- Fixes a thin clock wheel to its arbor, square and for good.
- The wheel: 0.5 mm thick brass, 2.4 mm bore, 18.3 mm over its teeth. Its rim must not wobble visibly, as it runs in a narrow space between others.
- The arbor: hardened steel, 1.52 mm where this part sits. Pinion leaves of 3.18 mm across form a stop at one end.
- Datum: the wheel's face away from the leaves. The leaves begin 0.7 mm from it, on the wheel's side.
- On the other side another wheel passes 2.9 mm from the datum.
- Torque: at most 2 N mm.
- Two in each clock, so 40,000 a year.

A 0.5 mm wheel pressed straight on a 1.5 mm arbor has a seat a third of its diameter long, and any tilt shows at the rim. I put a longer bore between them: 3 mm, two diameters, reamed to 1.5 mm for 0.02 mm of press.

The wheel sits on a 2.42 mm step against a 3.2 mm shoulder, which squares it. The end of the step stands through and is riveted over into a lip 2.9 mm across and 0.2 mm thick. That lip fills the space up to the leaves, so pressing the collet home also places the wheel.

Riveting needs a ductile metal, so it is turned from brass C260, not from free-cutting bar. On the far side the collet ends 2.3 mm from the wheel's face and leaves 0.6 mm to the next wheel. The torque is tiny; stiffness and squareness set the sizes.

The part in FreeCAD (millimetres):

```python
"""Wheel collet. The wheel is pressed up to its shoulder, and its lip is riveted over."""

import FreeCAD as App
import Part
from FreeCAD import Vector

TIGHT = 0.02
SEAT = 1.5
TRAIN_T = 0.5
BOSS_D, BOSS_LENGTH, BOSS_LIP = 3.2, 2 * SEAT, 0.2  # the collet's diameter, its whole length and the thickness of its lip
CENTRE_SEAT = 2.4


def steps(start, *rows, lead=0.1):
    """Outline (radius, z) of a stepped round piece from rows of (diameter, up to z), its ends chamfered."""
    points = []
    for d, end in rows:
        points += [(d / 2, start), (d / 2, end)]
        start = end
    (r0, z0), (r1, z1) = points[0], points[-1]
    return [(r0 - lead, z0), (r0, z0 + lead), *points[1:-1], (r1, z1 - lead), (r1 - lead, z1)]


WHEEL_COLLET = steps(-TRAIN_T - BOSS_LIP, (BOSS_D - 0.3, -TRAIN_T), (CENTRE_SEAT + TIGHT, 0), (BOSS_D, BOSS_LENGTH - TRAIN_T - BOSS_LIP))
outline = WHEEL_COLLET
bore = SEAT

points = [(bore / 2, outline[0][1]), *outline, (bore / 2, outline[-1][1])]
profile = Part.makePolygon([Vector(r, 0, z) for r, z in points + points[:1]])
result = Part.Face(profile).revolve(Vector(0, 0, 0), Vector(0, 0, 1), 360)
Part.show(result)
```
